- Closes the middle of a hollow cross beam on top of a ditching bucket. The beam carries digging load as torque to two ears.
- Datum: nose of the bucket's base edge, at its underside; y back, z up.
- Ears: inner faces 135 mm apart, reaching down to the roof.
- Roof, 6 mm sheet, forms the beam's lower wall. Its upper face falls 33° rearward from its front edge at (263, 341) and is flat for 159 mm.
- The excavator's arm and link swing between the ears. Keep 60 mm clear round the arm pin at (294, 428) and 40 mm round the link pin at (410, 350).
- Torque: 5.4 kN·m as a ceiling, with no yield at 1.5 times.
- The beam is reached only from outside once closed.
- 1,500 a year.

A closed section resists torque by the area it encloses, so the cover should stand as high over the roof as the arm and link allow. Two bends give three legs, sloping 12° up, 40° down and 63° down. They pass 73 mm from the arm pin and 52 mm from the link pin, and with the roof they enclose about 4,900 mm².

In 6 mm S355 the shear is 5.4×10⁶ / (2 × 4,900 × 6) = 92 MPa. At proof it is 138 MPa, against about 205 MPa at yield.

The sheet is laser cut and bent on the brake at 15 mm inside radius, two and a half thicknesses. Both long edges are cut square and touch the roof with their inner corners, so each joint opens outward as a vee that a torch can reach. The cover is 134.7 mm wide and drops between the ears with 0.15 mm at each side.

CAD program (CadQuery, mm):

```python
"""Middle cover."""

from math import cos, radians, sin, tan
import cadquery as cq

LEAN = 29  # degrees from upright
KNEE_Z = 278  # where the bucket's leaning sides turn upright, on their outer faces
SHEET_T = 6  # roof
CUTTER_T = 10
CUTTER_BEND_R = 30
NOTCH_Y = 333  # where the roof's underside is level with the top of the sides' bend
ROOF_Y, ROOF_SLOPE = 260, 33
COVER_T = 6  # thickness
COVER_SLOPES = (12, -40, -63)  # front, middle and rear leg
COVER_LEGS = (61, 58)  # front and middle leg, outside
COVER_BEND_R = 15
FIT_GAP = 0.15  # between the cover and each ear, filled by the weld
EAR_GAP = 135
MIDDLE_SPAN = EAR_GAP - 2 * FIT_GAP
KNEE_HALF = (CUTTER_BEND_R + CUTTER_T) * tan(radians(LEAN / 2))
NOTCH_Z = KNEE_Z + KNEE_HALF


def toward(angle, length=1):
    return cq.Vector(cos(radians(angle)), sin(radians(angle))) * length


def under_roof(y):
    """Height of the roof's underside."""
    return NOTCH_Z - (y - NOTCH_Y) * tan(radians(ROOF_SLOPE))


ROOF_FRONT, ROOF_NORMAL = cq.Vector(ROOF_Y, under_roof(ROOF_Y)), toward(90 - ROOF_SLOPE)
ROOF_CORNER = ROOF_FRONT + ROOF_NORMAL * SHEET_T
COVER = [ROOF_CORNER + toward(COVER_SLOPES[0] + 90, COVER_T)]
for slope, leg in zip(COVER_SLOPES, COVER_LEGS):
    COVER.append(COVER[-1] + toward(slope, leg))
COVER_REAR_LEG = (ROOF_CORNER - COVER[-1] + toward(COVER_SLOPES[2] + 90, COVER_T)).dot(ROOF_NORMAL) / toward(COVER_SLOPES[2]).dot(ROOF_NORMAL)
COVER.append(COVER[-1] + toward(COVER_SLOPES[2], COVER_REAR_LEG))
span = MIDDLE_SPAN

inner = [COVER[0] + toward(COVER_SLOPES[0] - 90, COVER_T)]
for corner, before, after in zip(COVER[1:], COVER_SLOPES, COVER_SLOPES[1:]):
    inner.append(corner + toward((before + after) / 2 - 90, COVER_T / cos(radians(before - after) / 2)))
inner.append(COVER[-1] + toward(COVER_SLOPES[-1] - 90, COVER_T))

cover = (
    cq.Workplane("YZ")
    .polyline([(p.x, p.y) for p in COVER + inner[::-1]])
    .close()
    .extrude(span / 2, both=True)
)
for points, radius in ((COVER, COVER_BEND_R + COVER_T), (inner, COVER_BEND_R)):
    for corner in points[1:-1]:
        cover = (
            cover.edges("|X")
            .edges(cq.selectors.NearestToPointSelector((0, corner.x, corner.y)))
            .fillet(radius)
        )

result = cover
```
